Task: the pinion that steers a pallet truck's drive unit. It sits on a gearmotor's shaft that points down, and turns a ring gear of 72 teeth, module 3, 20° pressure angle, at 135 mm centres. Peak torque at the ring is 430 N·m, in both directions, many times an hour.

Measured down from the shaft's shoulder: the shaft is 20 across and 43 long, with a 6 mm key, 36 long, and an M6 thread in its end for a screw and a 26 mm washer. The ring's teeth lie from 25 to 45.

Watch the slewing bearing above the ring: it is 210 across, on the ring's axis, and occupies −2 to 23. The space is dusty and gets grease only at service. One per truck, 150 a year.

The centres and the ring leave one answer for the teeth: 2 × 135 / 3 − 72 = 18. Their tips reach 30 from the axis, and 135 − 30 is exactly the slewing bearing's radius. The teeth must therefore stay below the bearing, so they run from 24 to 44 and leave it 1 mm.

Above them a plain hub, 40 across, reaches up to the shaft's shoulder and passes the bearing 10 clear. At 44 long the pinion stands 1 past the shaft's end, so the washer clamps it against the shoulder.

Peak tooth force is 430 / 4 / 0.027 = 4.0 kN. On the 19 mm of face that mesh, it bends the root with about 4,000 / (19 × 3 × 0.31) = 226 MPa. I use 42CrMo4, hobbed, with R1.2 roots, and induction-harden the teeth to 54 HRC against wear in the dust. Each tooth is 0.15 thinner than nominal for backlash. The keyway is broached.

The model, in CadQuery:

```python
"""Steering pinion. z = 0 is its lower end, 44 below the shaft's shoulder, and z points up."""

from math import acos, asin, cos, pi, radians, sin, sqrt, tan
import cadquery as cq

MODULE = 3
PINION_TEETH = 18
BACKLASH = 0.15
ROOT_R = 1.2
GEAR_SHAFT = 20
PINION_FACE = 20
PINION_H = 44
PINION_HUB = 40
KEY_W = 6
KEY_TOP = 12.8


def gear_teeth(teeth):
    """Involute spur gear, 20 degrees, with a tooth on +x."""
    pitch_r, angle = MODULE * teeth / 2, radians(20)
    base, tip, root = pitch_r * cos(angle), pitch_r + MODULE, pitch_r - 1.25 * MODULE
    half = lambda r: (pi * MODULE - 2 * BACKLASH) / 4 / pitch_r + tan(angle) - angle - tan(acos(min(base / r, 1))) + acos(min(base / r, 1))
    start = max(base, root)
    radii = [start, start + (tip - start) * 0.15, start + (tip - start) * 0.3, start + (tip - start) * 0.65, tip]
    polar = lambda r, a: (r * cos(a), r * sin(a))

    # ends of the root fillets, on the radial flank and on the root circle
    flank_r = sqrt((root + ROOT_R) ** 2 - ROOT_R**2)
    root_a = half(root) + asin(ROOT_R / (root + ROOT_R))

    step = 2 * pi / teeth
    gear = cq.Workplane("XY").moveTo(*polar(tip, -half(tip)))
    for k in range(teeth):
        a, b = k * step, (k + 1) * step  # this tooth, next tooth
        down = [polar(r, a + half(r)) for r in radii]
        up = [polar(r, b - half(r)) for r in radii]
        gear = (
            gear.threePointArc(polar(tip, a), down[4])
            .threePointArc(down[3], down[2])
            .threePointArc(down[1], down[0])
            .lineTo(*polar(flank_r, a + half(root)))
            .tangentArcPoint(polar(root, a + root_a), relative=False)
            .threePointArc(polar(root, a + step / 2), polar(root, b - root_a))
            .tangentArcPoint(polar(flank_r, b - half(root)), relative=False)
            .lineTo(*up[0])
            .threePointArc(up[1], up[2])
            .threePointArc(up[3], up[4])
        )
    return gear.close()


pinion = (
    gear_teeth(PINION_TEETH)
    .extrude(PINION_FACE)
    .union(cq.Workplane("XY").circle(PINION_HUB / 2).extrude(PINION_H))
    .edges(cq.selectors.NearestToPointSelector((0, 0, PINION_FACE)))
    .fillet(0.8)
    .faces(">Z")
    .edges()
    .chamfer(1)
    .faces(">Z")
    .workplane(origin=(0, 0, PINION_H))
    .hole(GEAR_SHAFT)
    .faces(">Z")
    .edges(cq.selectors.RadiusNthSelector(0))
    .chamfer(0.5)
    .cut(cq.Workplane("XY").box(KEY_TOP, KEY_W, PINION_H, centered=(False, True, False)))
)

result = pinion
```
